Two frequency inverters, one for each pump, hang on the back wall of an electrical bay. They are to be fitted to a carrier on the bench, which then goes into the bay from the front.

**Inverters:** 165 wide, 330 high, 190 mm deep, 6.5 kg each. Four M5 screws each, on 130 x 310 mm. Their centres lie 88 mm left and right of the carrier's centre line and 30 mm below its middle.

**Back wall:** thin sheet with four M6 studs on a rectangle 300 wide and 870 mm high, centred on the carrier.

**Room:** 240 mm to the right of the centre line, 320 to the left, 515 up and down.

**Other needs:** the M5 screws must be driven from the front, with their ends clear of the wall. The metal should give the inverters' feet an earth contact. Dry air up to about 50 °C.

300 carriers a year.

Screws driven from the front need threads in the carrier and space behind it. A hat section gives the space: the face stands 20 mm off the wall, on a 35 mm foot at top and bottom. Behind the 2.5 mm sheet, 17.5 mm is left for nuts and screw ends.

The plate is 380 mm wide and 900 high, so the feet reach the studs, which pass through 6.6 mm holes. Eight holes of 6.4 mm take M5 clinch nuts, as 2.5 mm is too thin for a good tapped thread.

The load is small. Both inverters weigh 128 N, about 115 mm in front of the wall, so the upper studs feel 128 x 115 / 870 = 17 N of pull.

Galvanised steel is left unpainted. In dry air it won't rust, and bare zinc gives the earth contact that paint would prevent. The plate is cut by laser and folded four times.

The part in OpenSCAD (millimetres):

```openscad
// Drive plate. The origin is the middle of its front face; y points up the wall, z away from it.

$fn = 96;

CLINCH_5 = 6.4;
SIDES = [-1, 1];
PLATE = [380, 900];
PLATE_T = 2.5;
PLATE_RISE = 20;
PLATE_STUDS = [300, 870];
INVERTER_X = 88;
INVERTER_Z = -30;
INVERTER_HOLES = [130, 310];
eps = 0.1;

// The four corners of a rectangle.
function grid(size, at = [0, 0]) =
    [for (i = SIDES, j = SIDES) [at[0] + i * size[0] / 2, at[1] + j * size[1] / 2]];

// Points of a quarter circle from angle a to angle b.
function arc(centre, r, a, b, steps = $fn / 4) =
    [for (i = [0 : steps]) let (t = a + (b - a) * i / steps) centre + r * [cos(t), sin(t)]];

INVERTER_SCREWS = [for (s = SIDES) each grid(INVERTER_HOLES, [s * INVERTER_X, INVERTER_Z])];

end = PLATE[1] / 2;
knee = end - 35;
outer = knee + PLATE_T / 2;

module profile() {
    // Bends: inside radius t, outside radius 2 t
    front_bend = [outer - 2 * PLATE_T, -2 * PLATE_T];
    back_bend = [outer + PLATE_T, 2 * PLATE_T - PLATE_RISE];

    half = concat(
        arc(front_bend, 2 * PLATE_T, 90, 0),
        arc(back_bend, PLATE_T, 180, 270),
        [[end, PLATE_T - PLATE_RISE], [end, -PLATE_RISE]],
        arc(back_bend, 2 * PLATE_T, 270, 180),
        arc(front_bend, PLATE_T, 0, 90)
    );

    polygon(concat(
        half,
        [for (i = [len(half) - 1 : -1 : 0]) [-half[i][0], half[i][1]]]
    ));
}

module holes(points, d, depth) {
    for (p = points)
        translate([p[0], p[1], -depth - eps])
            cylinder(d = d, h = depth + 2 * eps);
}

module plate() {
    difference() {
        rotate([90, 0, 90])
            linear_extrude(height = PLATE[0], center = true)
                profile();

        holes(grid(PLATE_STUDS), 6.6, PLATE_RISE);
        holes(INVERTER_SCREWS, CLINCH_5, PLATE_T);
    }
}

plate();
```
